Design the large gear on a toy aircraft's rotor shaft. Heights are from the ground, on the rotor axis.

It is driven by an 11-tooth nylon pinion, module 0.4, 20°, profile shift +0.3, teeth thinned by 0.04 mm, at 15.8 mm centres and heights 24.8 to 28.6. The pair should have about 0.13 mm backlash, in damp weather too.

The 3 mm shaft comes up from below. It has a 3.1 mm straight knurl from 23.5 to 28.1 and a 4.6 mm head just under that. Above, a ball bearing's lower face is at 29; only its inner ring, 4.2 mm across, turns. Its fixed outer ring is 5 mm across inside, and the balls and cage between the two lie 0.2 mm deep.

The gear passes 22 mN m at 4,800 rpm. It also passes the rotor's 1.5 N lift from the shaft's head up to that inner ring.

It turns in a round housing of 14.5 mm inside radius, with fixed spokes from height 29 up. Weight counts. 300,000 a year.

The centre distance leaves 79 − 11 = 68 teeth, with a shift of −0.3 to match the pinion. Their tips reach a radius of 13.9 mm, 0.6 inside the housing. I mould the gear in acetal, because damp hardly swells it and the backlash is only 0.13 mm; 0.09 of that comes off these teeth.

The toothed face is 2.8 mm wide, inside the pinion's 3.8. Behind the teeth the rim is about 1.2 mm thick, on a 1.6 mm web with six 5.2 mm holes to save weight.

The hub is 4.6 mm long for a firm grip on the knurl, and its bore is 3.01 mm, 0.09 under the crests. A lead-in at the bottom meets the shaft as it comes up.

The lift passes through the hub. A 4.5 mm collar on top ends at 28.85, small enough to meet the bearing's inner ring only, with room left for the gate's scar. It overhangs that ring by 0.15 mm a side, over the sunk cage, and stays 0.25 mm a side inside the outer ring.

The model, in CadQuery:

```python
"""Main gear."""

import math
import cadquery as cq

LEAD_IN = 0.3
MODULE, PRESSURE_ANGLE = 0.4, 20
GEAR_TEETH = 68
SHIFT = 0.3
ADDENDUM, DEDENDUM = 0.95, 1.35  # in modules: the teeth run from 0.16 closer to 0.18 wider than drawn
GEAR_THINNING = 0.09
GEAR_Z, GEAR_FACE = 25.3, 2.8
GEAR_WEB = 1.6
GEAR_RIM_R = 11.7
GEAR_HUB_D, GEAR_HUB_Z, GEAR_HUB_TOP = 5.6, 23.5, 28.85
GEAR_HOLES, GEAR_HOLE_D, GEAR_HOLE_R = 6, 5.2, 8
KNURL_BITE = 0.09  # the bore's diameter is so much less than the knurl's over its crests
KNURL_D = 3.1
BEARING_RING_D = 4.2


def polar(radius, angle):
    """The point at that radius and angle."""
    return radius * math.cos(math.radians(angle)), radius * math.sin(math.radians(angle))


def level(z):
    return cq.Workplane("XY", origin=(0, 0, z))


def gear_plan(teeth, shift, thinning, z):
    """Involute teeth, the first one on +x."""
    alpha, pitch = math.radians(PRESSURE_ANGLE), MODULE * teeth / 2
    base, tip, root = pitch * math.cos(alpha), pitch + MODULE * (ADDENDUM + shift), pitch - MODULE * (DEDENDUM - shift)
    thick = MODULE * (math.pi / 2 + 2 * shift * math.tan(alpha)) - thinning

    def half(r):
        roll = math.acos(base / r)
        return math.degrees(thick / (2 * pitch) + math.tan(alpha) - alpha - math.tan(roll) + roll)

    middle, step = (root + tip) / 2, 360 / teeth
    plan = level(z).moveTo(*polar(root, half(root) - step))
    for k in range(teeth):
        at = k * step
        plan = (
            plan.lineTo(*polar(root, at - half(root)))
            .threePointArc(polar(middle, at - half(middle)), polar(tip, at - half(tip)))
            .lineTo(*polar(tip, at + half(tip)))
            .threePointArc(polar(middle, at + half(middle)), polar(root, at + half(root)))
        )
    return plan.close()


top = GEAR_Z + GEAR_FACE
height = GEAR_HUB_TOP - GEAR_HUB_Z

gear = gear_plan(GEAR_TEETH, -SHIFT, GEAR_THINNING, GEAR_Z).extrude(GEAR_FACE)
gear = gear.cut(level(GEAR_Z).circle(GEAR_RIM_R).extrude(GEAR_FACE - GEAR_WEB))

ring_r = BEARING_RING_D / 2 + 0.15
hub = (
    cq.Workplane("XZ")
    .polyline([
        (0, GEAR_HUB_Z),
        (GEAR_HUB_D / 2, GEAR_HUB_Z),
        (GEAR_HUB_D / 2 + 0.1, top),
        (ring_r, top),
        (ring_r, GEAR_HUB_TOP),  # stops at the inner ring, with room for the gate's scar
        (0, GEAR_HUB_TOP),
    ])
    .close()
    .revolve(360, (0, 0), (0, 1))
)
gear = gear.union(hub)

bore = level(GEAR_HUB_Z).circle((KNURL_D - KNURL_BITE) / 2).extrude(height)
holes = (
    level(GEAR_HUB_Z)
    .polarArray(GEAR_HOLE_R, 0, 360, GEAR_HOLES)
    .circle(GEAR_HOLE_D / 2)
    .extrude(height)
)
lead_in = (
    cq.Workplane("XZ")
    .polyline([
        (0, GEAR_HUB_Z),
        (KNURL_D / 2 + LEAD_IN, GEAR_HUB_Z),
        (KNURL_D / 2 - KNURL_BITE, GEAR_HUB_Z + LEAD_IN + KNURL_BITE),
        (0, GEAR_HUB_Z + LEAD_IN + KNURL_BITE),
    ])
    .close()
    .revolve(360, (0, 0), (0, 1))
)

result = gear.cut(bore).cut(holes).cut(lead_in)
```
